Needed: the body of a vacuum gripper that lifts cartons of up to 3 kg from above. It hangs on a robot's wrist, and its mass comes off the payload, so 1.5 kg is the limit.

The datum is the top face, with its centre on the tool axis. A Ø38 neck meets it there, with a Ø19.96 pilot 4 mm long, four M4 threads, 10 mm deep, on Ø29 at 45° to the long sides, and a Ø4 dowel on the same circle, towards one long side, standing 4 mm proud.

Underneath, four suction cups with 5 mm M5 nipples stand at the corners of a 72 × 32 mm rectangle. All share one supply at 0.7 bar below atmosphere. It comes through a rotary fitting with an M10 thread 8 mm long, which leaves from one short end. To pass over the wrist, the fitting's axis must lie at least 58 mm below the top face. Plan for 3,000 a year.

The air has to reach four cups without loose hoses, so the block is its own manifold. It is milled from 6061-T6 plate, 106 × 76 × 70 mm, and anodised.

One long gallery, Ø8.5, runs in from the fitting at 61 mm below the top, which gives the clearance over the wrist. Two Ø5 galleries cross it, each passing above two cups, and short Ø4.2 holes drop to the M5 threads. All are straight drillings, and only the two cross ones need a plug.

A Ø38 well from below, 48 mm deep, leaves a 22 mm roof. M4 × 30 screws then clamp the block to the neck with 8 mm of thread, and their heads stay inside. The well also removes about 150 g, and the block comes to about 1.35 kg. The long gallery sits 26 mm off centre, which keeps 2.75 mm of metal between it and the well.

The pilot centres the block. The dowel runs in a slot, so it only sets the angle.

CAD program (CadQuery, mm):

```python
"""Gripper block. Drilled galleries lead from the hose fitting to four suction cups."""

from math import cos, radians, sin
import cadquery as cq

LEAD_IN = 0.5
PITCH = {2: 0.4, 2.5: 0.45, 3: 0.5, 4: 0.7, 5: 0.8, 6: 1, 8: 1.25, 10: 1.5}
CLEAR = {2: 2.4, 2.5: 2.9, 3: 3.4, 4: 4.5, 6: 6.6, 8: 9}


def polar(radius, angle):
    return radius * cos(radians(angle)), radius * sin(radians(angle))


def bolt_circle(pcd, count, start=0.0):
    return [polar(pcd / 2, start + 360 / count * k) for k in range(count)]


DOWEL_FLOAT = 2
ADAPTER_PILOT = 4
NECK_PILOT_D = 20
NECK_PCD = 29
NECK_SCREW = 4
NECK_DOWEL_D = 4
GRIPPER_SIZE = (106, 76, 70)
GRIPPER_CORNER = 5
GRIPPER_ROUND = 4
GRIPPER_WELL_D = 38
GRIPPER_ROOF = 22
FITTING_THREAD = 8
GALLERY_Z, GALLERY_Y = -61, 26  # so low that the hose fitting passes over the robot's wrist
GALLERY_D, PLUG_THREAD = 5, 7
CUP_X = 36
CUP_Y = 16
CUP_THREAD = 6


def drill(body, plane, points, d, depth):
    """Holes into the body, down from the plane."""
    return body.copyWorkplane(cq.Workplane(plane)).pushPoints(points).hole(d, depth)


def dowel_slot(body, plane, pcd, angle, d, depth):
    """A radial slot, in which a dowel clocks a piece that is centred elsewhere."""
    return (
        body.copyWorkplane(cq.Workplane(plane))
        .pushPoints([polar(pcd / 2, angle)])
        .slot2D(DOWEL_FLOAT + d, d, angle)
        .cutBlind(-depth)
    )


GRIPPER_HOLES = bolt_circle(NECK_PCD, 4, 45)
CUPS = [(x, y) for x in (-CUP_X, CUP_X) for y in (-CUP_Y, CUP_Y)]
GRIPPER_END = cq.Plane(origin=(-GRIPPER_SIZE[0] / 2, GALLERY_Y, GALLERY_Z), xDir=(0, -1, 0), normal=(-1, 0, 0))
GRIPPER_BACK = cq.Plane(origin=(0, GRIPPER_SIZE[1] / 2, GALLERY_Z), xDir=(1, 0, 0), normal=(0, 1, 0))
GALLERY_MOUTHS = [(-CUP_X, 0), (CUP_X, 0)]
LONG_GALLERY, CROSS_GALLERY = GRIPPER_SIZE[0] / 2 + CUP_X + 4, GRIPPER_SIZE[1] / 2 + CUP_Y + 4

length, width, height = GRIPPER_SIZE
top = cq.Plane.XY()
sole = cq.Plane(origin=(0, 0, -height), xDir=(1, 0, 0), normal=(0, 0, -1))

part = (
    cq.Workplane("XY")
    .rect(length, width)
    .extrude(-height)
    .edges("|Z")
    .fillet(GRIPPER_CORNER)
    .faces(">Z")
    .edges()
    .fillet(GRIPPER_ROUND)
)
part = drill(part, sole, [(0, 0)], GRIPPER_WELL_D, height - GRIPPER_ROOF)
part = drill(part, top, [(0, 0)], NECK_PILOT_D, ADAPTER_PILOT + 0.5)
part = part.faces("<Z").edges().chamfer(LEAD_IN)
part = part.faces(">Z").edges(cq.selectors.RadiusNthSelector(-1)).chamfer(LEAD_IN)
part = dowel_slot(part, top, NECK_PCD, 90, NECK_DOWEL_D, ADAPTER_PILOT + 0.5)
part = drill(part, top, GRIPPER_HOLES, CLEAR[NECK_SCREW], GRIPPER_ROOF)
part = drill(part, sole, CUPS, 5, CUP_THREAD)
part = drill(part, sole, CUPS, 5 - PITCH[5], height + GALLERY_Z)
part = drill(part, GRIPPER_END, [(0, 0)], 10, FITTING_THREAD + 2)
part = drill(part, GRIPPER_END, [(0, 0)], 10 - PITCH[10], LONG_GALLERY)
part = drill(part, GRIPPER_BACK, GALLERY_MOUTHS, 6, PLUG_THREAD)
part = drill(part, GRIPPER_BACK, GALLERY_MOUTHS, GALLERY_D, CROSS_GALLERY)

result = part
```
